Four uprights join the floor plate, shelves and head of a 35 kg robot. We need 8,000 a year, preferably all alike.

Heights are from the floor plate's top. That plate offers an M5 clearance hole on the post's axis and two 3.1 mm holes, 6.8 to either side, to place and clock the foot. A shelf with a 22 mm square opening slides down from above and must come to rest at 97 before it is screwed. A second plate with the same opening sits at 326. The head's plate lands at 495, and at the front pair it must be centred on the axis, by a 4.5 mm hole at one post and a slot 4.5 wide at the other.

M5 screws enter the outward face: shelf rails at 109, 316 and 485, a lifting grip at 236.5 and 293.5, a side boss at 467. Each grip lifts with 190 N, acting 75 mm outside the axis.

A constant section with threads along it suits a sawn aluminium profile. I choose a 20 × 20 H section, which leaves 1 mm a side in the 22 mm openings. Its web runs toward the outward face, so every side screw finds solid metal, with M5 threads 17 deep. The grip's moment is 190 × 75 = 14 N m. Across a tapped hole the section modulus is about 920 mm³, which gives 15 MPa.

Length sets the head's height, so both ends are milled square at 495. The foot has an M5 thread and two press holes for 3 mm dowels. A 4 mm cross pin at 95 puts its top at 97, where the shelf lands. The top has a press hole for a 4 mm pilot pin and a 2 mm chamfer, which leads the plates on. All four posts get every hole, so one piece serves each corner.

CAD program (CadQuery, mm):

```python
"""Post. It sets every height: the shelf lands on its pin, the waist plate on the rails in its threads, and the top plate on its end.
Both ends are milled square. Two dowels place and clock its foot, and a pilot pin in each front post centres the head."""

import cadquery as cq

GRIP_Z = 388
GRIP_SCREW_Z = (GRIP_Z - 28.5, GRIP_Z + 28.5)
BOSS_Z = 590
STEEL = 3
SHELF = 2
BASE_Z = 120
BASE_TOP = BASE_Z + STEEL
SHELF_Z = 220
WAIST_Z = 449
TOP_Z = 618
SHELF_TOP = SHELF_Z + SHELF
POST = 20
POST_GROOVE = (11, 5)
POST_THREAD = 16
POST_SIDE_THREAD = 17
SHELF_PIN, FOOT_PIN, PILOT_PIN = (4, 28), (3, 10), (4, 12)  # ISO 2338
FOOT_PIN_X = 6.8
PIN_PRESS = 0.02
POST_LEAD_IN = 2
POST_LENGTH = TOP_Z - BASE_TOP
RAIL = 20
RAIL_LEVELS = (SHELF_TOP + RAIL / 2, WAIST_Z - RAIL / 2, TOP_Z - RAIL / 2)


def both(*spots):
    """Each spot and its twin at -x."""
    return [(side * x, y) for side in (1, -1) for x, y in spots]


def post_section():
    """Corners of the post's H profile; its web runs along x and takes the threads."""
    half, (wide, deep) = POST / 2, POST_GROOVE
    side = [(half, half), (wide / 2, half), (wide / 2 - 1, half - deep), (1 - wide / 2, half - deep), (-wide / 2, half), (-half, half)]
    return side + [(-x, -y) for x, y in side]


POST_TAPS = sorted(z - BASE_TOP for z in (*RAIL_LEVELS, *GRIP_SCREW_Z, BOSS_Z))
SHELF_PIN_Z, SHELF_PIN_HOLE = SHELF_Z - SHELF_PIN[0] / 2, SHELF_PIN[0] - PIN_PRESS
FOOT_PIN_HOLE, PILOT_PIN_HOLE = (FOOT_PIN[0] - PIN_PRESS, 10), (PILOT_PIN[0] - PIN_PRESS, 7)  # across and deep

foot = cq.Workplane("XY")
head = cq.Workplane("XY", origin=(0, 0, POST_LENGTH))
side_face = cq.Workplane("YZ", origin=(POST / 2, 0, 0))

pointed = (
    cq.Workplane("XY")
    .box(POST, POST, POST_LENGTH, centered=(True, True, False))
    .faces(">Z")
    .edges()
    .chamfer(POST_LEAD_IN)
)

result = (
    cq.Workplane("XY")
    .polyline(post_section())
    .close()
    .extrude(POST_LENGTH)
    .intersect(pointed)
    .copyWorkplane(foot)
    .pushPoints(both((FOOT_PIN_X, 0)))
    .circle(FOOT_PIN_HOLE[0] / 2)
    .cutBlind(FOOT_PIN_HOLE[1])
    .copyWorkplane(head)
    .circle(PILOT_PIN_HOLE[0] / 2)
    .cutBlind(-PILOT_PIN_HOLE[1])
    .copyWorkplane(foot)
    .circle(5 / 2)
    .cutBlind(POST_THREAD)
    .copyWorkplane(foot)
    .circle(4.2 / 2)
    .cutBlind(POST_THREAD + 3.2)
    .copyWorkplane(side_face)
    .pushPoints([(0, z) for z in POST_TAPS])
    .cboreHole(4.2, 5, POST_SIDE_THREAD)
    .copyWorkplane(side_face)
    .pushPoints([(0, SHELF_PIN_Z - BASE_TOP)])
    .hole(SHELF_PIN_HOLE)
)
```
